The front cover of a sample changer's tower stands between a turning tray and the lift. y counts rearward from the tray's axis, z up from the base's top.

1. The tray sweeps a radius of 219 mm; keep 10 mm clear.
2. The head's arm, 32 mm wide, travels outside with its back at y = 229. Its 32 mm wide support passes through the cover from z = 118 to 312. A fixed bar behind the opening has its front at y = 234.5.
3. The rear cover meets it at y = 278, where the tower is 228 mm wide; a cap closes it at z = 321.
4. Frame tabs at y = 244.5 take M4 screws from behind at (±80, 296) and (±71, 12). No screws may show in front.
5. A beaker sensor's board mounts at y = 243, screws at (±13, 75). It looks out through a dark pane 1.5 mm thick, and its emitter must not light its receiver directly.
6. Acid splashes; 600 a year.

A curved shell with bosses, a slot and a window seat suits an ABS moulding at 600 a year. The wall is 3 mm.

The front is hollow, with a radius of 278 mm, and lies at y = 231.5 in the middle. That is 12.5 mm from the tray. At the slot's edges the hollow brings the wall 0.5 mm further forward: it clears the arm's back by 2 mm there, and ends 0.5 mm short of the fixed bar. The slot is 34 mm wide and 204 mm high, which leaves the support 1 mm at each side, 7 mm below and 3 mm above.

The mould parts at the rear seam and opens along y. The sides curve inward from there, and the top and bottom edges fall away by 0.6°. A tongue behind the seam locates the rear cover.

Four bosses reach back to the frame's tabs and take M4 inserts, so all screws come from behind. Their roots start inside the wall, at y = 223.8: from y = 223.5, the lower two would stand 0.05 mm out of the front, which lies at y = 223.55 beside them. The pane sits in a recess 15 x 58 mm on a 2 mm ledge. A 2 mm rib behind it parts the sensor's emitter from its receiver.

The model, in build123d:

```python
"""Tower front. z counts from the bench, 101 mm below the base's top."""

from math import copysign, cos, radians, sin, tan
from build123d import *

WALL = 3
BASE_TOP = 101
STANDOFF_HOLE = 4.2
TOWER_PLAN = (231.5, ((-278, 15), (30, 87), (117, 18), (330, 14), (11, 76)))
TOWER_TOP = 422
EDGE_DRAFT = 0.6
SLOT_W, SLOT_Z = 34, (212, 416)
WINDOW_W, WINDOW_Z, WINDOW_T = 15, (150, 208), 1.5
TIES = [(s * x, z) for x, z in ((80, 397), (71, 113)) for s in (1, -1)]
BAY_DEPTH = 4
BAY_EDGE = 19
BAY_Z = (119, 312)
STOP_SCREWS = [(-22, 0), (22, 0)]
WING_Y = 244.5
KEYPAD_SCREWS = [(x, y) for x in (-67, 67) for y in (9, 52)]
SENSOR_AT = (243, 176)
BOARDS = {
    "main": ((-65, -48, 65, 48), [(x, y) for x in (-60, 60) for y in (-43, 43)], 3.2,
             {"power": (2, 47, 42, 0), "stirrer": (5, 32, 42, 0), "magnet": (5, 14, 42, 0), "usb": (4, -14, 42, 0), "keypad": (4, -30, 42, 0), "titrator": (3, -45, 42, 0),
              "tower": (8, -59, 15, 90), "lift": (4, 59, 8, 90), "tray": (4, 59, -24, 90), "encoder": (6, 5, -42, 0), "rfid": (6, -40, -42, 0)}),
    "tower": ((-76, -60, 76, 60), [(x, y) for x in (-47, 47) for y in (-55, 0, 55)], 3.2,
              {"main": (8, 0, -54, 0), "pump 1": (2, -70, -4, 90), "pump 2": (2, 70, -4, 90), "pump 3": (2, -70, -43, 90), "pump 4": (2, 70, -43, 90),
               "right stop": (5, -19, 54, 0), "left stop": (5, 19, 54, 0), "home": (3, 0, 54, 0), "beaker": (5, 23, -54, 0)}),
    "encoder": ((-15, -10, 60, 10), [(-10.5, 0), (44, 0)], STANDOFF_HOLE, {"main": (6, 54, 0, 90)}),
    "sensor": ((-18, -12, 40, 10), [(-13, 0), (13, 0)], 3.2, {"tower": (5, 33, -2, 90)}),
    "stop": ((-36, -23, 26, 23), STOP_SCREWS, 3.2, {"tower": (5, -31, 0, 90)}),
    "keypad": ((-71.5, 5, 71.5, 57), KEYPAD_SCREWS, 2.5, {"lead": (4, -41, 28, 0)}),
}
ADD, CUT, KEEP = Mode.ADD, Mode.SUBTRACT, Mode.INTERSECT
UP = (0, 0, 1)
FRONT = (0, -1, 0)
REAR = (0, 1, 0)
RIGHT = (1, 0, 0)


def across(axis, level, u=0, v=0):
    """The plane square to an axis at a level; u and v are the other two coordinates, in their order."""
    if axis == "X":
        return Plane((level, u, v), x_dir=REAR, z_dir=RIGHT)
    return Plane((u, level, v), x_dir=RIGHT, z_dir=FRONT) if axis == "Y" else Plane((u, v, level))


def unit(axis):
    return Vector({"X": RIGHT, "Y": REAR, "Z": UP}[axis])


def slab(x, y, z, mode=ADD):
    with Locations((min(x), min(y), min(z))):
        Box(abs(x[1] - x[0]), abs(y[1] - y[0]), abs(z[1] - z[0]), align=Align.MIN, mode=mode)


def rod(d, start, end, at=((0, 0),), axis="Z", mode=ADD):
    """Round bosses or holes from one level to another; a pair of diameters tapers them."""
    foot = (Align.CENTER, Align.CENTER, Align.MIN)
    with Locations(*[Location(Plane(across(axis, start, *p).origin, z_dir=unit(axis) * (end - start))) for p in at]):
        if isinstance(d, tuple):
            Cone(d[0] / 2, d[1] / 2, abs(end - start), align=foot, mode=mode)
        else:
            Cylinder(d / 2, abs(end - start), align=foot, mode=mode)


def oblong(plane, w, h, r):
    with BuildSketch(plane) as sketch:
        if r >= min(w, h) / 2 - 1e-6:
            SlotOverall(max(w, h), min(w, h), rotation=0 if w > h else 90)
        elif r > 0:
            RectangleRounded(w, h, r)
        else:
            Rectangle(w, h)
    return sketch.sketch


def pad(w, h, r, start, end, at=((0, 0),), axis="Z", draft=0, mode=ADD):
    """Rounded pads or pockets that narrow from start to end by the draft angle."""
    less = abs(end - start) * tan(radians(draft))
    for p in at:
        first = oblong(across(axis, start, *p), w, h, r)
        if draft:
            loft([first, oblong(across(axis, end, *p), w - 2 * less, h - 2 * less, r and r - less)], ruled=True, mode=mode)
        else:
            extrude(first, abs(end - start), dir=unit(axis) * (end - start), mode=mode)


def figure(plane, points):
    """A polygon; a third number rounds that corner."""
    with BuildSketch(plane) as sketch:
        Polygon(*[p[:2] for p in points], align=None)
        for p in points:
            if len(p) > 2:
                fillet(sketch.vertices().sort_by_distance((*p[:2], 0))[0], p[2])
    return sketch.sketch


def prism(points, start, end, axis="Z", mode=ADD):
    extrude(figure(across(axis, start), points), abs(end - start), dir=unit(axis) * (end - start), mode=mode)


def arcs_of(plan, inset=0):
    """Start, middle and end of each arc in the right half of an outline."""
    (x, y), heading, arcs = (0, plan[0] + inset), 0, []
    for radius, angle in plan[1]:
        r, turn = radius - inset, copysign(angle, radius)
        cx, cy = x - r * sin(radians(heading)), y + r * cos(radians(heading))
        arcs.append([(cx + r * sin(radians(heading + f * turn)), cy - r * cos(radians(heading + f * turn))) for f in (0, 0.5, 1)])
        (x, y), heading = arcs[-1][2], heading + turn
    return arcs


def outline(plan, z, inset=0):
    first, *arcs = arcs_of(plan, inset)
    other = lambda p: (-p[0], p[1])
    with BuildSketch(Plane.XY.offset(z)) as sketch:
        with BuildLine():
            ThreePointArc(other(first[2]), first[0], first[2])
            for arc in arcs:
                ThreePointArc(*arc)
            Line(arcs[-1][2], other(arcs[-1][2]))
            for arc in arcs[::-1]:
                ThreePointArc(*map(other, arc[::-1]))
        make_face()
    return sketch.sketch


def walls(plan, low, high, mode=ADD):
    """An outline raised between two (height, inset) levels."""
    if low[1] == high[1]:
        extrude(outline(plan, *low), high[0] - low[0], dir=UP, mode=mode)
    else:
        loft([outline(plan, *low), outline(plan, *high)], ruled=True, mode=mode)


SEAM_Y, TOWER_REAR = arcs_of(TOWER_PLAN)[2][2][1], arcs_of(TOWER_PLAN)[-1][2][1]
BAY_Y = TOWER_REAR - BAY_DEPTH


def tower_wall(inset, bays=False):
    """The tower's outline, raised past both its ends; with bays, two recesses are let into its back."""
    with BuildPart() as body:
        walls(TOWER_PLAN, (BASE_TOP - 60, inset), (TOWER_TOP + 60, inset))
        if bays:
            w = 120
            pad(w + 2 * inset, BAY_Z[1] - BAY_Z[0] + 2 * inset, 5 + inset, BAY_Y - inset, TOWER_REAR + 1, [(s * (BAY_EDGE + w / 2), sum(BAY_Z) / 2) for s in (1, -1)], "Y", -5, CUT)
    return body.part


def tower_half(way):
    """Trims a shell to one side of the seam; its top and bottom edges fall away from there by their draft."""
    fall, far = 100 * tan(radians(EDGE_DRAFT)), SEAM_Y + way * 100
    prism([(SEAM_Y, BASE_TOP), (far, BASE_TOP + fall), (far, TOWER_TOP - fall), (SEAM_Y, TOWER_TOP)], -150, 150, "X", KEEP)


face, middle, sensor = TOWER_PLAN[0], sum(WINDOW_Z) / 2, [(-x, SENSOR_AT[1] + y) for x, y in BOARDS["sensor"][1]]
with BuildPart() as shell:
    add(tower_wall(0))
    add(tower_wall(WALL), mode=CUT)
    tower_half(-1)
    # a tongue behind the seam, and bosses for the frame's tabs and the beaker sensor
    with BuildPart():
        walls(TOWER_PLAN, (BASE_TOP + 6, WALL / 2 + 0.1), (TOWER_TOP - 6, WALL / 2 + 0.1))
        add(tower_wall(WALL - 0.1), mode=CUT)
        slab((-150, 150), (SEAM_Y, SEAM_Y + 2), (0, TOWER_TOP), KEEP)
    rod((10, 9.4), face - 7.7, WING_Y, TIES, "Y")  # all four roots start inside the wall
    rod(5, WING_Y - 9, WING_Y, TIES, "Y", CUT)
    rod((4.2, 4.6), face - 7, WING_Y - 9, TIES, "Y", CUT)
    rod((6.4, 6), face + 2, SENSOR_AT[0], sensor, "Y")
    rod(2.3, face + 2.5, SENSOR_AT[0], sensor, "Y", CUT)
    pad(SLOT_W + 0.2, SLOT_Z[1] - SLOT_Z[0] + 0.2, 1.5, face - 2, face + WALL + 1, [(0, sum(SLOT_Z) / 2)], "Y", 1, CUT)
    pad(WINDOW_W, WINDOW_Z[1] - WINDOW_Z[0], WINDOW_W / 2, face - 1, face + WINDOW_T, [(0, middle)], "Y", mode=CUT)
    pad(WINDOW_W - 4, WINDOW_Z[1] - WINDOW_Z[0] - 4, WINDOW_W / 2 - 2, face, face + WALL + 1, [(0, middle)], "Y", mode=CUT)
    # a wall between the sensor's emitter and its receiver
    pad(2 * abs(sensor[0][0]) - 4, 2, 0, face + WINDOW_T, SENSOR_AT[0] - 0.3, [(0, SENSOR_AT[1])], "Y", 0.6)

result = shell.part
```
